The gripper head hangs from a tube, and two identical pieces, turned 180° to each other, must grip that tube and stand on the manifold. You design one, on the +x side. Datum: tube axis at the manifold's top face, z up.

The tube is 10 mm outside with a 1 mm wall. It starts at z 1 and has a 3 mm hole through both walls along x at z 9. A hose elbow, 6.3 mm across, leaves it toward −x at z 21. The manifold is 33 mm wide, and its four M2 bolts, on a 19 mm square, stand 6.5 mm out of its top.

The head weighs 1.3 N in air. A side pull of 0.77 N acts 50 mm below the datum. The tube may shrink or creep in sea water, and must not turn or drop out even then. Twenty a year; no tooling.

With no tooling, the piece is printed in resin, upright on its flange so that the bore comes out round.

It grips 50 mm of tube. The halves stop 1 mm apart, so four M2 × 12 cross screws put all their pull into the tube. Each half is bored 0.04 mm tight. If the grip fades, a 2.7 mm peg, 1.5 mm long, still sits in the tube's hole.

The screws pull on flat ribs, 3.7 mm thick, and bend them. The roots therefore have a 2 mm radius, and heads and nuts bear on plain faces with no notch.

The 32 mm flange is 4.5 mm thick. Its nuts sit in seats 1.2 mm deep, which stop them turning and are open at the rim so that they slide in.

As both halves are one design, each has the 6.8 mm elbow hole, and one stays empty.

The part in OpenSCAD (millimetres):

```openscad
// Socket half. The half on +x. The slit stays open, so the screws' whole pull squeezes the rod; the peg holds the rod if the nip fades.

$fn = 96;
eps = 0.01;

BOLT_PITCH = [19, 19];
SOCKET_D = 18;
SOCKET_H = 51;
SOCKET_GAP = 1;
LEAD_IN = 0.5;
FLANGE_D = 32;
FLANGE_T = 4.5;
RIB_T = 4.2;
RIB_SPAN = 28;
RIB_R = 1.5;
RIB_ROOT_R = 2;  // the ribs carry the cross screws' pull in bending, so their roots are blended and have no notch
TRAP_W = 4.2;
TRAP_DEPTH = 1.2;  // a seat that keeps a flange nut from turning
ROD_NIP = 0.04;  // each half, drawn tight, nips the rod by so much
PEG_H = 9;
PEG_D = 2.7;
PEG_L = 1.5;
PEG_EDGE = 0.3;
CROSS_PITCH = 22;
CROSS_HEIGHTS = [9, 47.5];
OUTLET_H = 21;
OUTLET_D = 6.8;
ROD_D = 10;
M2_CLEAR_PRINTED = 2.5;

// Places its children at the flange's screws, x pointing out to the rim.
module at_bolts() {
    for (side = [-1, 1])
        translate([BOLT_PITCH.x / 2, side * BOLT_PITCH.y / 2])
            rotate(side * atan2(BOLT_PITCH.y, BOLT_PITCH.x))
                children();
}

// The socket and its ribs, seen from above.
module socket_plan() {
    offset(r = -RIB_ROOT_R) offset(delta = RIB_ROOT_R) {
        circle(d = SOCKET_D);
        translate([0, -RIB_SPAN / 2]) square([RIB_T, RIB_SPAN]);
    }
}

// The ribs' face, with its upper corners rounded.
module rib_face() {
    hull() {
        translate([-RIB_SPAN / 2, 0]) square([RIB_SPAN, SOCKET_H - RIB_R]);
        for (side = [-1, 1])
            translate([side * (RIB_SPAN / 2 - RIB_R), SOCKET_H - RIB_R])
                circle(RIB_R);
    }
}

module socket() {
    intersection() {
        linear_extrude(SOCKET_H) socket_plan();
        rotate([90, 0, 90]) linear_extrude(SOCKET_D) rib_face();
    }
}

module rod_bore() {
    translate([-ROD_NIP, 0, 0]) {
        translate([0, 0, -eps]) cylinder(d = ROD_D, h = SOCKET_H + 2 * eps);
        translate([0, 0, SOCKET_H - LEAD_IN])
            cylinder(r1 = ROD_D / 2, r2 = ROD_D / 2 + LEAD_IN + eps, h = LEAD_IN + eps);
    }
}

module peg() {
    translate([ROD_D / 2 - PEG_L, 0, PEG_H]) rotate([0, 90, 0])
        rotate_extrude()
            polygon([
                [0, 0],
                [PEG_D / 2 - PEG_EDGE, 0],
                [PEG_D / 2, PEG_EDGE],
                [PEG_D / 2, PEG_L],
                [0, PEG_L]
            ]);
}

module cross_holes() {
    rotate([90, 0, 90]) linear_extrude(SOCKET_D) {
        translate([0, OUTLET_H]) circle(d = OUTLET_D);
        for (side = [-1, 1], z = CROSS_HEIGHTS)
            translate([side * CROSS_PITCH / 2, z]) circle(d = M2_CLEAR_PRINTED);
    }
}

// The flange nuts' seats, which run out at the rim
module nut_seats() {
    translate([0, 0, FLANGE_T - TRAP_DEPTH])
        linear_extrude(TRAP_DEPTH + eps)
            at_bolts() hull() {
                circle(r = TRAP_W / 2 / cos(30), $fn = 6);
                translate([0, -TRAP_W / 2]) square(TRAP_W);
            }
}

difference() {
    union() {
        socket();
        cylinder(d = FLANGE_D, h = FLANGE_T);
    }
    // The other half and the slit
    translate([SOCKET_GAP / 2 - FLANGE_D, -FLANGE_D, -1])
        cube([FLANGE_D, 2 * FLANGE_D, SOCKET_H + 2]);
    rod_bore();
    cross_holes();
    translate([0, 0, -eps]) linear_extrude(FLANGE_T + 2 * eps)
        at_bolts() circle(d = M2_CLEAR_PRINTED);
    nut_seats();
}
peg();
```
